Set into the grip of a switch's door handle, this part tips up to take as many as three padlocks with 5 to 8 mm shackles, and the shackles then stop it from going back. Measure x from the handle's axis toward the grip's free end at 42 mm, and z out from the handle's mounting face: the grip's top is at z = 45, its inside is free down to z = 15.3 but for the shaft's guide, which rises to z = 23.7 within 6 mm of the axis, and two screws at x = 9.2 and -9.2, which reach z = 20.8. Its arm is 38 mm wide, and round the axis it is a cone, 58 mm across at z = 15.3 and 40 mm at the top. A wall inside it at x = -12, from z = 24 to 33, can stop the lever's lift. The lever swings on a 3 mm pin across the grip at x = -16, z = 35, lies flush when down, and when up must press a sprung plunger, with a 6 mm head at x = -21.5 and z = 28.55, down by about 4 mm; the plunger locks from 3 mm on. It should be easy to see and to lift with a finger outdoors or in a workshop; we make 30,000 handles a year.

The shackle holes must be hidden when the lever is down and clear of the grip when it is up. I put them in a web 5 mm thick that hangs under the lever. At 40 degrees of lift even the lowest hole stands just above the grip's top at z = 45.

The holes are 8.3 mm across and 10.9 mm apart, so three 8 mm shackles fit side by side, with 2.6 mm between holes and a 3 mm rim round them. The nose reaches 8.8 mm behind the pin. As the lever rises, its lower corner drops about 4 mm and takes the plunger with it, and a heel ends the lift. Behind a 5 mm shackle the lever sinks back to about 28 degrees, until the shackle lies on the grip; the plunger is then still 3.4 mm down, past the 3 mm at which it locks.

Glass-filled polyamide, moulded in red, is stiff enough for the web and needs no paint. The nose is hollow and the underside relieved to keep the walls even. The pin's bore is 2.92 mm, so the 3 mm pin grips the lever and turns in the grip. Three shallow flutes cross the top. They do not help a finger to lift the lever: they are 0.5 mm deep and lie between the pin and the free end, where a press holds it down. A free end that stopped flush at x = 37 would have nothing to hook, and only the last 4 mm of the top, behind the pin, can be pressed to tip the lever, which is too little for a gloved finger. So the 2.5 mm thick top runs on to x = 46, 14 mm wide, and a 4 mm lip stands out past the grip's end to lift it by; its upper face stays flush with the grip's top. The lip needs a notch from the lever's bed out through the grip's end, which I have asked of the grip's designer: 15 mm wide and down to z = 42, so that it clears the lip by 0.5 mm at each side and below.

CAD program (build123d, mm):

```python
"""Padlock lever."""

from functools import cache
from math import cos, radians, sin
from build123d import *

CUT = Mode.SUBTRACT
DRAFT = 0.6
PLAY = 0.2
SHUT_OFF = 3
GRIP_BASE, GRIP_TOP, GRIP_R, GRIP_TOP_R, GRIP_WIDTH, GRIP_END, GRIP_WALL = 15.3, 45, 29, 20, 38, 42, 2.5
LEVER_NOSE, LEVER_END, LEVER_WIDTH, LEVER_PIN, FLUTES = -24.8, 37, 16.4, (-16, 35), (-6.5, 1, 8.5)
WING = 4
LEVER_BORE_R = 1.46
POINTER = (-21.9, 37.5)
LIP_END, LIP_WIDTH, LIP_CORNER = 46, 14, 3  # stands out past the grip's end
LEVER_BASE = 28.6
LEVER_LIFT = 40
CHANNEL_Z = 33
WELL_END = -12
SHACKLES, SHACKLE_R, HASP, HASP_RIM = [(5 + 9.5 * n, 36 - 5.3 * n) for n in range(3)], 4.15, 5, 3  # three shackles of 5 to 8 mm


def level(z):
    return Plane.XY.offset(z)


def span(x0, x1, y0, y1, mode=Mode.ADD):
    Polygon((x0, y0), (x1, y0), (x1, y1), (x0, y1), align=None, mode=mode)


def discs(places, radius, mode=Mode.ADD):
    with Locations(*places):
        Circle(radius, mode=mode)


def contour(*points):
    """A polygon; a point's third number is the radius of that corner."""
    Polygon(*[point[:2] for point in points], align=None)
    for x, y, radius in (point for point in points if len(point) == 3):
        fillet(vertices().sort_by_distance((x, y))[0], radius)


def drafted(amount, mode=Mode.ADD, angle=DRAFT, radius=0):
    """Extrudes the pending sketch along Z, narrowing by the mould's draft; a radius rounds its far end."""
    solids = []
    for prism in extrude(amount=amount, mode=Mode.PRIVATE).solids():
        faces = prism.faces().sort_by(Axis.Z, reverse=amount < 0)
        prism = prism.draft(faces[1:-1], Plane(faces[0].center(), z_dir=(0, 0, amount)), angle)
        end = prism.faces().sort_by(Axis.Z, reverse=amount < 0)[-1]
        solids.append(prism.fillet(radius, end.edges()) if radius else prism)
    add(solids, mode=mode)


def turned(*points, mode=Mode.ADD):
    with BuildSketch(Plane.XZ) as section:
        contour(*points)
    revolve(section.sketch, Axis.Z, mode=mode)


WING_FACE = level(GRIP_TOP - WING + PLAY).rotated((0, -DRAFT, 0))


def grip_cone(wall):
    turned((0, GRIP_BASE), (GRIP_R - wall, GRIP_BASE), (GRIP_R - wall - 0.05, GRIP_BASE + 1.5),
           (GRIP_TOP_R - 0.7 * wall, GRIP_TOP - wall), (0, GRIP_TOP - wall))


@cache
def grip_body():
    with BuildPart() as body:
        centre = GRIP_END - GRIP_WIDTH / 2
        with BuildSketch(level(GRIP_TOP - WING)):
            SlotCenterPoint(((centre + 2) / 2, 0), (centre, 0), GRIP_WIDTH)
        drafted(WING)
        split(bisect_by=WING_FACE)
        grip_cone(0)
        fillet(body.edges().group_by(Axis.Z)[-1], 2)
        with BuildSketch(Plane.YZ.offset(GRIP_TOP_R - 5)):  # keel round the lever
            span(-LEVER_WIDTH / 2 - 3, LEVER_WIDTH / 2 + 3, CHANNEL_Z - GRIP_WALL, GRIP_TOP - GRIP_WALL)
        keel = extrude(amount=GRIP_R, taper=DRAFT, mode=Mode.PRIVATE)
        with BuildSketch():
            discs([(centre, 0)], GRIP_WIDTH / 2 - 1)
        add(keel & extrude(amount=GRIP_TOP, mode=Mode.PRIVATE))
    return body.part


def lever_plan(grow, end=LEVER_END):
    with BuildSketch() as plan:
        with BuildLine():
            side, nose = LEVER_WIDTH / 2 + grow, LEVER_NOSE - grow
            front = ThreePointArc((nose + 4, side), (nose, 0), (nose + 4, -side))
            rear = ThreePointArc((end + grow - 1, side), (end + grow, 0), (end + grow - 1, -side))
            Line(front @ 0, rear @ 0)
            Line(front @ 1, rear @ 1)
        make_face()
    return plan.sketch


def hasp(grow):
    """The lever's web round the shackle holes, or a room that much larger."""
    with BuildPart() as web:
        with BuildSketch(level(GRIP_TOP - GRIP_WALL)):
            span(WELL_END, GRIP_END, -HASP / 2 - grow, HASP / 2 + grow)
        drafted(GRIP_BASE - GRIP_TOP + GRIP_WALL)
        with BuildSketch(Plane.XZ):
            first, _, last = SHACKLES
            Polygon(first, last, (last[0] + 3, GRIP_TOP), (first[0] - 0.5, GRIP_TOP), align=None)
            offset(amount=SHACKLE_R + HASP_RIM + grow)
        extrude(amount=LEVER_WIDTH, both=True, mode=Mode.INTERSECT)
    return web.part


@cache
def lever_body():
    with BuildPart() as body:
        with BuildSketch(level(LEVER_BASE)):
            add(lever_plan(0))
        drafted(GRIP_TOP + 1 - LEVER_BASE)
        add(grip_body(), mode=Mode.INTERSECT)
        with BuildSketch(Plane.XZ):
            discs([(x, GRIP_TOP + 6) for x in FLUTES], 6.5)
        extrude(amount=LEVER_WIDTH, both=True, mode=CUT)
        with BuildSketch(level(POINTER[1])):  # step across the nose
            span(LEVER_NOSE, POINTER[0], -LEVER_WIDTH, LEVER_WIDTH)
        extrude(amount=WING, mode=CUT)
    return body.part


def lever_relief():
    """The room behind the heel that stops the lift, and behind the cheeks, whose edges lean for the mould's shut-off."""
    with BuildPart() as relief:
        pin_x, pin_z = LEVER_PIN
        heel = pin_x + (WELL_END - 0.05 - pin_x - (pin_z - LEVER_BASE) * sin(radians(LEVER_LIFT))) / cos(radians(LEVER_LIFT))
        with BuildSketch(Plane.XZ):
            Polygon((heel, LEVER_BASE), (WELL_END - 0.8, CHANNEL_Z), (2 * GRIP_R, CHANNEL_Z), (2 * GRIP_R, LEVER_BASE), align=None)
        extrude(amount=GRIP_R, both=True)
        with BuildSketch(level(LEVER_BASE)):
            span(WELL_END + 2, 2 * GRIP_R, 4, GRIP_R)
            span(LEVER_END - 1.5, 2 * GRIP_R, 0, 4)
            mirror(about=Plane.XZ)
        drafted(GRIP_TOP - GRIP_WALL - LEVER_BASE, angle=SHUT_OFF)
    return relief.part


with BuildPart() as lever:
    add(lever_body())
    # A hollow nose, a spine and the web
    pin_x, pin_z = LEVER_PIN
    with BuildSketch(level(LEVER_BASE)):
        span(pin_x - 2.5, GRIP_END, 2, 5.8)
        mirror(about=Plane.XZ)
    drafted(GRIP_TOP - GRIP_WALL - LEVER_BASE, CUT)
    with BuildSketch(level(LEVER_BASE)):
        span(pin_x - 5, pin_x, 2.2, 5.6)
        mirror(about=Plane.XZ)
    drafted(pin_z - LEVER_BASE, CUT)
    add(lever_relief(), mode=CUT)
    add(hasp(0))
    with BuildSketch(level(GRIP_TOP - GRIP_WALL)) as lip:  # the top runs on through the grip's end, for a finger to lift
        span(LEVER_END - 2, LIP_END, -LIP_WIDTH / 2, LIP_WIDTH / 2)
        fillet(lip.vertices().group_by(Axis.X)[-1], LIP_CORNER)
    drafted(GRIP_WALL)
    with BuildSketch(Plane.XZ):
        discs([LEVER_PIN], LEVER_BORE_R)
        discs(SHACKLES, SHACKLE_R)
    extrude(amount=LEVER_WIDTH, both=True, mode=CUT)

result = lever.part
```
